The core of an eight-pole rotor is built from sheets, 150 over a length of 75 mm, so three million are needed a year. They sit on a 25.04 mm shaft with a keyway 4 mm wide and 1.5 mm deep, and around them lie eight arc magnets, 14.2 mm wide, 3 mm thick and 21.25 mm in inner radius, one of them centred over the keyway. The core closes the magnets' flux, places them evenly and passes 15 N m of peak torque to the shaft, which is 0.1 N m a sheet.

The core is magnetic iron in millions, so it is stamped from 0.5 mm M400-50A in a progressive die. Bonding varnish on the strip lets the sheets be baked into packs.

The outside has a 21.25 mm radius, so each magnet beds on its whole arc. Eight ridges, 1.8 mm wide and 0.8 mm high, stand between the magnets and place them with about 0.2 mm of play a side.

The 25 mm bore is 0.04 mm tight on the shaft. A nose 3.9 mm wide and 1.2 mm high runs in the keyway and sets the sheet's angle; at 0.1 N m it sees only 8 N.

Eight 4 mm windows guide the strip through the die. They lie under the magnets' middles, where the flux divides, so the iron between poles keeps its full 8.75 mm. Each leaves 2.25 mm of iron to the bore, which so stays whole and bears on the shaft all round but for the nose.

The part in CadQuery (millimetres):

```python
"""Rotor lamination."""

import cadquery as cq

CORE_BORE = 25
SHEET = 0.5
POLES = 8
ROTOR_D = 49
WRAP_T = 0.25
MAGNET_T = 3
MAGNET_R = ROTOR_D / 2 - WRAP_T
CORE_R = MAGNET_R - MAGNET_T
RIDGE_H, RIDGE_W, WINDOW_D, WINDOW_CIRCLE = 0.8, 1.8, 4, 33.5
NOSE_W = 3.9
NOSE_H = 1.2

nose = (
    cq.Workplane("XY")
    .center(CORE_BORE / 2, 0)
    .rect(2 * NOSE_H, NOSE_W)
    .extrude(SHEET)
    .edges("|Z")
    .fillet(0.3)
)

sheet = (
    cq.Workplane("XY")
    .circle(CORE_R)
    .circle(CORE_BORE / 2)
    .extrude(SHEET)
    # ridges between the magnets
    .polarArray(CORE_R, 180 / POLES, 360, POLES)
    .rect(2 * RIDGE_H, RIDGE_W)
    .extrude(SHEET)
    .polarArray(WINDOW_CIRCLE / 2, 0, 360, POLES)
    .circle(WINDOW_D / 2)
    .cutThruAll()
    .union(nose)
)

result = sheet
```
